Job: stop a small speaker's sound from leaking into the case on its way to the grille.

The speaker, 15 x 11 mm, sits flush in the front of a box that measures 17.1 x 13.1 mm there. Its moving part and surround take up the middle 13 x 9 mm and must stay free. The housing's flat inner wall is 1.05 mm in front of the box at the speaker's middle. The wall has 1° of draft, so across the 13 mm height the gap narrows from 1.16 mm at the edge that goes in last to 0.93 mm at the edge that goes in first. The grille in that wall is centred on the speaker, and its holes fill a field of 10.2 x 4.8 mm. The box slides in along the wall, so whatever sits between them must stay on the box and give way. It should also keep the box pushed back against its rails. Dry indoor use, 20,000 a year.

The gap will vary with three mouldings, so I fill it with soft foam, 1.5 mm thick, squeezed to 1.05 in the middle. That is 30%; the wall's draft makes it 23% at one edge and 38% at the other. Even the 23% keeps the seal closed if the gap grows a little, and its spring holds the box on its rails.

The shape is a flat frame, cut by a die. Outside it is 17 x 13 mm, just within the box's front. The web is 1.8 mm wide, which leaves an opening of 13.4 x 9.4 mm. That clears the surround by 0.2 mm on each side and leaves the whole grille field open.

The web bridges the joint between speaker and box. An adhesive back holds it there while the box slides along the wall.

CAD program (FreeCAD, mm):

```python
"""Speaker gasket."""

import FreeCAD as App
import Part
from FreeCAD import Vector

GASKET, GASKET_T, GASKET_WEB = (17, 13), 1.5, 1.8  # squeezed to 1.05; its opening clears the speaker's surround


def rounded_block(length, width, height, radius):
    """A block centred on the Z axis, standing on z = 0, with its upright edges rounded."""
    block = Part.makeBox(length, width, height, Vector(-length / 2, -width / 2, 0))
    upright = [e for e in block.Edges if abs(e.CenterOfMass.z - height / 2) < 1e-6]
    return block.makeFillet(radius, upright)


outer = rounded_block(GASKET[0], GASKET[1], GASKET_T, 1)
opening = rounded_block(GASKET[0] - 2 * GASKET_WEB, GASKET[1] - 2 * GASKET_WEB, GASKET_T, 1)
gasket = outer.cut(opening)

result = gasket
Part.show(result)
```
